We need a sleeve that fastens a 3 mm plate to a 10 mm bar and comes out again whole, year after year, in school workshops. A separate pin down its middle locks it by a quarter turn.

Depths are from the plate's top. The plate's hole is 7 mm. The bar's is 6 mm, opened to 7.6 mm from 3 to 5.4 mm and from 10.6 to 13 mm, with a 45 degree seat at 10.6 mm. Its four keyways are 1.4 mm wide and 7.2 mm across.

The pin's head is 4.5 mm across and 1.2 mm thick, with two 1 mm ears reaching 6 mm. Below it come a 3.7 mm journal and a 2.9 mm stem. At 8.4 mm depth its cam measures 3.4 mm locked and 1.8 mm open.

Fasteners stand 10 mm apart. Each must hold a 7 N pull. Yearly need: 72,000.

Acetal is springy and slides well, so the sleeve can be its own spring. It is moulded between two splits and stripped off a core.

- **Legs:** a 3 mm slit makes two, each 4.4 mm wide. With the pin open, each can close (3 - 1.8) / 2 = 0.6 mm.
- **Barbs:** 6.8 mm across. They pass the plate freely and need 0.4 mm a side to pass the bar. The locked cam bows each leg out 0.2 mm, and the barbs climb the seat and clamp the joint.
- **Strength:** the legs' waists total about 7 mm2, so 7 N gives 1 MPa. The locked cam clamps harder than that, with some 30 N, which puts 30 / 7 = about 4 MPa on the waists. The legs' bending is far greater: the cam bows a leg, 1.9 mm thick at its root, by 0.2 mm at 8.4 - 0.8 = 7.6 mm from that root, which strains it by roughly 1.5 x 1.9 x 0.2 / 7.6^2 = 1%, or some 27 MPa at acetal's 2,700 MPa. Both last while the lock is shut, and as the acetal relaxes, the clamp fades. Creep under this lasting load is to be tested.
- **Plate fit:** corners 7.12 mm across sit tight in the 7 mm hole and stop the plate shifting.
- **Keys:** ribs at the leg tips click into the next keyways, and then the sleeve stays still while the pin turns.
- **Head:** 9.8 mm, which leaves 0.2 mm to the next. Pockets stop the pin's ears after a quarter turn, and a lip keeps them in. Two notches under the rim take a blade for prising.

The model, in CadQuery:

```python
"""Panel lock."""

import math
import cadquery as cq

FOOTED = (True, True, False)
GRID = 10
HOLE_D = 6
CBORE_DEPTH = 2.4
LEAD_IN = 0.4
SHEET = 3
HEAD_D, HEAD_H, FLANGE_T, CROWN_D, HEAD_TOP_D = 9.8, 2, 1.1, 8.4, 7.2
PRY_W, PRY_H, PRY_DEPTH = 3.6, 0.6, 1.1  # for a 0.5 x 3 blade
MARK_W, MARK_H, MARK_D = 0.6, 1.6, 9
RECESS_D, RECESS_FLOOR, BORE_D = 4.6, 0.7, 3.8
POCKET_D, POCKET_LIP_D, POCKET_LIP_Z = 6.1, 5.8, 1.5
SHANK_D, WAIST_D, WAIST_L, LEG_W = 5.8, 5.3, 4.4, 4.4
BARB_W, BARB_L, BARB_LAND, BARB_LEAD = 6.8, 1.15, 0.3, 0.6
SPLIT_W, SPLIT_ROOT = 3, 0.8
KEY_W, KEY_D, KEY_L = 1.1, 6.6, 1.2
SHOULDER_L, CRUSH_W = 4.9, 5.6  # the corners of CRUSH_W x LEG_W are 7.12 across, tight in a panel's hole
EAR_W = 1
PIN_PLAY = 0.1
QUARTER = 90
GRIPS = {"Panel": SHEET + GRID - CBORE_DEPTH, "Short": 2 * GRID - CBORE_DEPTH, "Long": 3 * GRID - CBORE_DEPTH}  # the stack itself, without play


def turned(points):
    """Revolves an outline of (radius, z) about the axis of the piece that is being built."""
    return cq.Workplane("XZ").polyline(points).close().revolve()


def lock_bore():
    """The way through a sleeve's head. Two pockets give the pin's ears a quarter turn from stop to stop, and their lip keeps an open pin in."""
    step = (POCKET_D - POCKET_LIP_D) / 2
    pockets = turned([(0, HEAD_H), (POCKET_LIP_D / 2, HEAD_H), (POCKET_LIP_D / 2, POCKET_LIP_Z), (POCKET_D / 2, POCKET_LIP_Z - step), (POCKET_D / 2, RECESS_FLOOR), (0, RECESS_FLOOR)])
    stops = (
        cq.Workplane()
        .polarArray((HEAD_D + EAR_W) / math.sqrt(2), -QUARTER / 2, 360, 2, rotate=False)
        .rect(HEAD_D, HEAD_D)
        .extrude(HEAD_H)
    )
    recess = turned([(0, HEAD_H), (RECESS_D / 2, HEAD_H), (RECESS_D / 2, RECESS_FLOOR), (BORE_D / 2, RECESS_FLOOR), (BORE_D / 2, -SPLIT_ROOT), (0, -SPLIT_ROOT)])
    return pockets.cut(stops).union(recess)


grip = GRIPS["Panel"]
panel = True

bore, waist, tip = lock_bore(), WAIST_L - grip, -grip - BARB_L
sleeve = turned([
    (HEAD_TOP_D / 2, HEAD_H), (0, HEAD_H), (0, -grip), (WAIST_D / 2, -grip), (WAIST_D / 2, waist - LEAD_IN), (SHANK_D / 2, waist), (SHANK_D / 2, 0),
    (HEAD_D / 2, 0), (HEAD_D / 2, FLANGE_T - FLANGE_T / 4), (HEAD_D / 2 - FLANGE_T / 4, FLANGE_T), (CROWN_D / 2, FLANGE_T),
])
sleeve = sleeve.union(cq.Workplane().box(MARK_D, MARK_W, MARK_H, centered=FOOTED))  # the pin's ears point at these marks when it is locked
sleeve = sleeve.cut(
    cq.Workplane().pushPoints([(0, -HEAD_D / 2), (0, HEAD_D / 2)]).box(PRY_W, 2 * PRY_DEPTH, PRY_H, centered=FOOTED)
)
if panel:
    sleeve = sleeve.union(turned([(0, 0), (BARB_W / 2, 0), (BARB_W / 2, LEAD_IN - SHOULDER_L), (SHANK_D / 2, -SHOULDER_L), (0, -SHOULDER_L)]))
    crush = (
        cq.Workplane(origin=(0, 0, -SHEET))
        .box(CRUSH_W, LEG_W, SHEET, centered=FOOTED)
        .edges("|Y and <Z")
        .chamfer(LEAD_IN)
    )
    sleeve = sleeve.union(crush)
else:
    sleeve = sleeve.union(turned([(0, 0), (HOLE_D / 2, 0), (HOLE_D / 2, GRID - grip), (SHANK_D / 2, GRID - grip - CBORE_DEPTH), (0, GRID - grip - CBORE_DEPTH)]))  # fills the holes before the last

# the keys sink with the barbs, and click into the next keyways as the pin drags the sleeve round
keys = (
    cq.Workplane("XZ")
    .polyline([(0, waist), (WAIST_D / 2 - PIN_PLAY, waist), (KEY_D / 2, KEY_L - grip), (KEY_D / 2, -grip), (0, -grip)])
    .mirrorY()
    .extrude(KEY_W / 2, both=True)
)
sleeve = sleeve.union(keys)

barbs = [
    cq.Workplane(origin=(0, 0, -grip - depth)).slot2D(BARB_W - 2 * inset, SHANK_D - 2 * inset).val()
    for depth, inset in ((-BARB_LEAD, BARB_LEAD), (0, 0), (BARB_LAND, 0), (BARB_L, BARB_LEAD))
]
sleeve = sleeve.union(cq.Workplane(obj=cq.Solid.makeLoft(barbs, True)))
sleeve = sleeve.cut(bore)

root = (0, 0, -SPLIT_ROOT)
legs = cq.Workplane(origin=root).rect(HEAD_D, LEG_W).extrude(tip)
split = cq.Workplane(origin=root).rect(SPLIT_W, HEAD_D).extrude(tip)
around = cq.Workplane(origin=root).rect(HEAD_D, HEAD_D).extrude(tip).cut(legs)
sleeve = sleeve.cut(around.union(split))

result = sleeve
```
